A drive cage fills only part of a server's optical bay. Design the piece that fills the 32 mm to its right and ties the cage to the chassis. The datum is the front lower corner of the cage's right wall; x runs right, y back, z up, in mm.
- Bay: body top at z 12.7, right side at x 32. A ledge, top at z 6, fills x 24 to 32 from just behind the front, and the filler rests on it.
- Cage: two M2 screws clamp the filler to the wall at y 29.5 and 111.5, z 3.9.
- Chassis: an M3 screw comes from behind through a tab with its face at y 116.8, hole at x 18.9, z 13.4. A passage 10 wide and 19 high is free for this point on the way in.
- The front must be closed to fingers but let air in.
- The room is dry; 20,000 are made yearly.

The piece has to reach over a ledge, so I make it a shallow duct and not a full box: 0.8 mm galvanised steel, stamped in a progressive die. Its underside folds in at z 6 as a rail on the ledge, then steps up at 55° to a shelf with its top at z 8.5.

The left wall ends at z 6, above the cage's screws at z 3.9. Two legs, each 28 mm long, run down from it to take them.

The chassis screw sits higher than the duct's top. An ear therefore folds up from the shelf, with a rounded head of 3.8 mm radius that ends at z 17.2, inside the free passage. The top's rear corner is cut off at a slant, or the ear would run into it. A collar drawn forward gives 1.8 mm of M3 thread, against 0.8 in the plain sheet.

The front face folds down from the top and has ten vents of 3.8 x 2.9 mm.

The model, in FreeCAD:

```python
"""Filler. The origin is the cage's front lower left corner, so x is 96 mm (CAGE_W) more here than from the brief's datum; y and z are the same."""

import FreeCAD as App
import Part
from FreeCAD import Vector
from math import hypot, radians, tan

WIDTH, HEIGHT = 128, 12.7  # slim optical bay
CAGE_W = 96
T, RELIEF = 0.8, 1
BEND = 2 * T  # outside radius
WALL_Y, NECK = 0.9, 2  # side walls begin behind the front faces, and their bends behind the front bends
GRILLE_HOLE, GRILLE_PITCH, GRILLE_Z = (3.8, 2.9), (5.4, 4.3), 5.9
GRILLE_X = 112.6
SCREW_Y = (29.5, 111.5)
RIGHT_SCREW_Z = 3.9
M2_CLEAR = 2.2
M3 = 3
M3_COLLAR = 1
DUCT_Z, DUCT_END, FILLER_END = 6, 91.4, 127
SHELF_X, SHELF_Z, SHELF_END, JOGGLE, RAIL_X = (104.8, 119.5), 8.5, 124.4, 55, 124.4
FLAP_X, FLAP_Y, SEAM_SLOT = 101.3, 116, 15.5
EYE_X, EYE_Y, EYE_Z, EYE_R = 114.9, 116, 13.4, 3.8
FILLER_LEG = 28
RIGHT, BACK, UP = Vector(1, 0, 0), Vector(0, 1, 0), Vector(0, 0, 1)


def across(y):
    """Sketch plane in x and z, facing the front."""
    return App.Placement(Vector(0, y, 0), App.Rotation(Vector(1, 0, 0), 90))


def along(x):
    """Sketch plane in y and z, facing the right."""
    return App.Placement(Vector(x, 0, 0), App.Rotation(Vector(1, 1, 1), 120))


def about(middle, size):
    return middle - size / 2, middle + size / 2


def block(x, y, z):
    """A box from its three spans."""
    return Part.makeBox(x[1] - x[0], y[1] - y[0], z[1] - z[0], Vector(x[0], y[0], z[0]))


def rounded(box, way, radius):
    """A box with its edges along one way rounded."""
    edges = [e for e in box.Edges if abs(e.tangentAt(e.FirstParameter).dot(way)) > 0.99]
    return box.makeFillet(radius, edges)


def prism(corners, z, height):
    """An upright prism from the corners of its base."""
    points = [Vector(x, y, z) for x, y in corners]
    return Part.Face(Part.makePolygon(points + points[:1])).extrude(UP * height)


def disc(plane, x, y, radius, length):
    """A cylinder standing on a sketch plane."""
    cylinder = Part.makeCylinder(radius, length, Vector(x, y, 0))
    cylinder.Placement = plane
    return cylinder


def bent(plane, corners, length, t=T, r=None):
    """A bent sheet, from the corners of its section's middle line; the inside radius r is one thickness unless given."""
    corners = [Vector(*corner) for corner in corners]
    ways = [(b - a).normalize() for a, b in zip(corners, corners[1:])]
    turns = list(zip(corners, ways[:1] + ways, ways + ways[-1:]))
    # Out along one skin and back along the other
    turns += [(p, b * -1, a * -1) for p, a, b in reversed(turns)]
    start = corners[0] + ways[0].cross(UP) * (t / 2)
    edges, last = [], start
    for p, a, b in turns[1:]:
        corner = p + (a + b).cross(UP) * (t / 2 / (1 + a.dot(b)))
        turn = a.cross(b).z
        if turn == 0:
            edges.append(Part.makeLine(last, corner))
            last = corner
            continue
        radius = (r or t) + (t if turn > 0 else 0)
        trim = radius * abs(turn) / (1 + a.dot(b))
        begin, end = corner - a * trim, corner + b * trim
        middle = corner + (b - a).normalize() * (hypot(radius, trim) - radius)
        edges += [Part.makeLine(last, begin), Part.Arc(begin, middle, end).toShape()]
        last = end
    edges.append(Part.makeLine(last, start))
    sheet = Part.Face(Part.Wire(edges)).extrude(UP * length)
    sheet.Placement = plane
    return sheet


def vented_face(bend_x, face_x, holes_x, columns):
    """A face with two rows of vents, folded down at the front of a top sheet."""
    top = HEIGHT - T / 2
    fold = bent(along(bend_x[0]), [(NECK, top), (T / 2, top), (T / 2, HEIGHT / 2)], bend_x[1] - bend_x[0])
    face = rounded(block(face_x, (0, T), (0, HEIGHT - BEND)), BACK, 1)
    holes = []
    for column in range(columns):
        x = holes_x + (column - (columns - 1) / 2) * GRILLE_PITCH[0]
        for z in about(GRILLE_Z, GRILLE_PITCH[1]):
            hole = block(about(x, GRILLE_HOLE[0]), (0, T), about(z, GRILLE_HOLE[1]))
            holes.append(rounded(hole, BACK, 0.4))
    return fold.fuse(face).cut(Part.makeCompound(holes))


left, right, top, roof_z = CAGE_W + T / 2, WIDTH - T / 2, HEIGHT - T / 2, HEIGHT - BEND
low, shelf, setback = DUCT_Z + T / 2, SHELF_Z - T / 2, 1.5 * T * tan(radians(JOGGLE / 2))
step = SHELF_X[1] + setback
foot = step + (shelf - low) / tan(radians(JOGGLE))

# A duct whose underside is folded in as a rail, and steps up to a shelf
duct = [(left, DUCT_Z), (left, top), (right, top), (right, low), (foot, low), (step, shelf), (SHELF_X[0], shelf)]
filler = bent(across(FILLER_END), duct, FILLER_END - WALL_Y)
filler = filler.cut(block((CAGE_W, WIDTH), (0, NECK), (roof_z, HEIGHT)))

# Slanted rear corner, and the flap beside it
slant = [(FLAP_X, FLAP_Y), (FLAP_X + BEND, FLAP_Y), (WIDTH - BEND, DUCT_END), (WIDTH, DUCT_END), (WIDTH, FILLER_END), (FLAP_X, FILLER_END)]
filler = filler.cut(prism(slant, roof_z, BEND))
filler = filler.cut(block((RAIL_X, WIDTH), (DUCT_END, FILLER_END), (0, roof_z)))
rail_corner = Vector(RAIL_X, FILLER_END, low)
filler = filler.makeFillet(1.2, [min(filler.Edges, key=lambda e: e.CenterOfMass.distanceToPoint(rail_corner))])
flap = [(FLAP_X - 1, top), (FLAP_X + 1.5 * T, top), (FLAP_X + 1.5 * T, DUCT_Z)]
filler = filler.fuse(bent(across(FILLER_END), flap, FILLER_END - FLAP_Y - RELIEF))

# Slots along the left wall's bend
for y in ((-1, 11.7), *(about(y - 0.5, SEAM_SLOT) for y in SCREW_Y)):
    filler = filler.cut(rounded(block((CAGE_W - 1, CAGE_W + BEND + 0.1), y, (roof_z, HEIGHT)), UP, 0.4))
for y in SCREW_Y:
    leg = rounded(block((CAGE_W, CAGE_W + T), about(y, FILLER_LEG), (T, roof_z)), RIGHT, 1)
    screw = disc(along(CAGE_W), y, RIGHT_SCREW_Z, M2_CLEAR / 2, T)
    filler = filler.fuse(leg).cut(screw)
filler = filler.fuse(vented_face((CAGE_W + BEND + 0.1, WIDTH - BEND), (CAGE_W + 0.2, WIDTH), GRILLE_X, 5))

# The shelf's front lip
lip = [(BEND + NECK, shelf), (BEND, shelf), (BEND, DUCT_Z)]
filler = filler.cut(block(SHELF_X, (T, BEND + NECK), (DUCT_Z, SHELF_Z)))
filler = filler.fuse(bent(along(SHELF_X[0]), lip, SHELF_X[1] - SHELF_X[0] - RELIEF))

# Eyelet for an M3 chassis screw, over a window in its bend
root, rail = EYE_Y - 1.5 * T, foot + setback
rear = [(SHELF_X[0], 100), (EYE_X - EYE_R - 2.7, root), (SHELF_X[1], root), (SHELF_X[1], SHELF_END), (rail, SHELF_END), (rail, FILLER_END), (SHELF_X[0], FILLER_END)]
ear = [(root, shelf), (EYE_Y + T / 2, shelf), (EYE_Y + T / 2, EYE_Z)]
filler = filler.cut(prism(rear, 0, SHELF_Z))
filler = filler.fuse(bent(along(EYE_X - EYE_R), ear, 2 * EYE_R))
filler = filler.fuse(disc(across(EYE_Y + T), EYE_X, EYE_Z, EYE_R, T))
filler = filler.cut(block(about(EYE_X, 4.2), (root, EYE_Y + T), (SHELF_Z - T, EYE_Z - 2)))
filler = filler.fuse(disc(across(EYE_Y + T), EYE_X, EYE_Z, 5.4 / 2, T))
# A tapped collar, drawn out of the sheet's face
filler = filler.fuse(disc(across(EYE_Y), EYE_X, EYE_Z, (M3 + T) / 2, M3_COLLAR))
filler = filler.cut(disc(across(EYE_Y + T), EYE_X, EYE_Z, M3 / 2, M3_COLLAR + T))

result = filler.removeSplitter()
Part.show(result)
```
